An encoder has to be centred in the mouth of its housing, with its shaft pointing out towards the motor. Design the piece between the two. The coupling on that shaft bears 0.2 mm of offset in all, shared with two other joints, so the two on this piece should use as little as possible.

Datum: the end face of the housing's mouth, z = 0, positive into the housing.

- Housing: bore 55 H7, 3 mm deep, with a 0.5 mm chamfer at its mouth; three M3 threads, 6 mm deep, on a 62 mm circle at 30, 150 and 270°.
- Encoder: 130 g, 50 mm across, front face at z = 2; pilot 29.98 mm, 4 mm long, pointing forward; three M3 threads, 7 mm deep, on a 40 mm circle at 90, 210 and 330°.
- Coupling: 25 mm across, reaching to z = −3.5 and turning.
- Around it: a 72 mm bore. Stay behind z = −10, screw heads included.

The space is dry but may reach 86 °C. We use 1,500 a year.

What counts here is that two diameters run true to each other, so I turn the part from 6061-T6 bar. The encoder weighs little, and strength decides nothing.

It is a disc 70 mm across and 5 mm thick, which leaves 1 mm all round in the surrounding bore. A 2 mm pilot of 54.98 mm h7 enters the housing, and a 30 mm H7 bore takes the encoder's pilot. Both are held to 0.02 mm in position. The encoder rests on the pilot's end face, which puts it at z = 2 as asked.

The bore also lets the coupling's end turn inside the disc, with 2.5 mm of room all round.

Six 3.4 mm holes, three on each circle, take M3 screws from the front. The encoder is fixed first, and then the disc with it to the housing. The two sets are 60° apart, so their heads don't meet.

The model, in CadQuery:

```python
"""Encoder carrier. Here z = 0 is the disc's front face, 5 mm in front of the housing's end face; z points into the housing."""

import math
import cadquery as cq

ENCODER_PLAY = 0.02  # of the disc's pilot in the housing's bore, on the diameter
CLEARANCE = {2.5: 2.9, 3: 3.4, 4: 4.5, 6: 6.6}
CAP_REGISTER = 55
CARRIER_D, CARRIER_THICK, CARRIER_PILOT, CARRIER_CIRCLE, CARRIER_SCREWS = 70, 5, 2, 62, (30, 150, 270)
ENCODER_PILOT = 30
ENCODER_CIRCLE = 40
ENCODER_SCREWS = (90, 210, 330)


def polar(radius, angle):
    return radius * math.cos(math.radians(angle)), radius * math.sin(math.radians(angle))


def on_circle(diameter, angles):
    return [polar(diameter / 2, a) for a in angles]


CARRIER_HOLES = on_circle(CARRIER_CIRCLE, CARRIER_SCREWS) + on_circle(ENCODER_CIRCLE, ENCODER_SCREWS)

pilot_r = (CAP_REGISTER - ENCODER_PLAY) / 2
top = CARRIER_THICK + CARRIER_PILOT

carrier = (
    cq.Workplane("XZ")
    .moveTo(pilot_r - 0.4, top)
    .lineTo(pilot_r, top - 0.4)
    .lineTo(pilot_r, CARRIER_THICK + 0.4)
    .tangentArcPoint((0.4, -0.4))
    .lineTo(CARRIER_D / 2 - 0.3, CARRIER_THICK)
    .lineTo(CARRIER_D / 2, CARRIER_THICK - 0.3)
    .lineTo(CARRIER_D / 2, 0)
    .lineTo(ENCODER_PILOT / 2, 0)
    .lineTo(ENCODER_PILOT / 2, top - 0.5)
    .lineTo(ENCODER_PILOT / 2 + 0.5, top)
    .close()
    .revolve(360, (0, 0, 0), (0, 1, 0))
    .faces(">Z")
    .workplane(origin=(0, 0, top))
    .pushPoints(CARRIER_HOLES)
    .hole(CLEARANCE[3])
)

result = carrier
```
